- Joins a plastic forearm cuff to the metal link beside it, on a worn arm support.
- Datum: the forearm's axis, with x measured from the elbow and y up out of the cuff's open side.
- Cuff: its outer wall lies 46 mm from the axis, is 4 mm thick, and is flat above y 0.
- Link: its inner face lies 53 mm from the axis and spans y −13 to 13 at its narrowest.
- Two M3 screws at x 38 and 54, y 8, run from the cuff into threads in the link.
- Load: the forearm's 17 N pressing down in the cuff, about 50 mm from the wall.
- One per device, ten devices a year.

The weight hangs 50 mm inside the wall, so it tries to peel the wall's top edge off the link and press its lower edge in: 17 N × 50 mm = 850 N mm. The part therefore has to back the wall over some height, which two loose spacers wouldn't do.

A plain bar of 6061 does it, 7 mm thick to fill the gap from 46 to 53 mm. It is 14 mm high, from y −1 to 13. That starts where the cuff's wall turns flat and ends level with the link's edge at its narrowest. Its lower edge lies 9 mm below the screws, so the two together pull only 850 / 9 = 94 N.

The 28 mm length leaves 6 mm beyond each screw. The bar is sawn from 8 mm flat stock, since 7 mm is not a usual size, milled down to 7 mm and drilled with two 3.4 mm clearance holes.

The part in CadQuery (millimetres):

```python
"""Cuff bar. It stands between the link and the forearm's cuff, and backs the cuff's wall. Its x is measured from the elbow; y = 0 and z = 0 are the bar's middle, which lies at y 6 and 49.5 mm out from the forearm's axis, and z points to the link."""

import cadquery as cq

CLEAR = {2.5: 2.9, 3: 3.4, 4: 4.5, 5: 5.5, 6: 6.6}
ELBOW_PULLEY_Z = 47
ELBOW_PULLEY_T = 6
LINK_Z = ELBOW_PULLEY_Z + ELBOW_PULLEY_T
FORE_CUFF_R = 46
FORE_CUFF_SCREWS, CUFF_BAR_X, CUFF_BAR_Y = [(38, 8), (54, 8)], (32, 60), (-1, 13)

(first, last), (low, high) = CUFF_BAR_X, CUFF_BAR_Y
result = (
    cq.Workplane("XY")
    .box(last - first, high - low, LINK_Z - FORE_CUFF_R)
    .translate(((first + last) / 2, 0, 0))
    .faces(">Z")
    .workplane(origin=(0, 0, 0))
    .pushPoints([(x, y - (low + high) / 2) for x, y in FORE_CUFF_SCREWS])
    .hole(CLEAR[3])
)
```
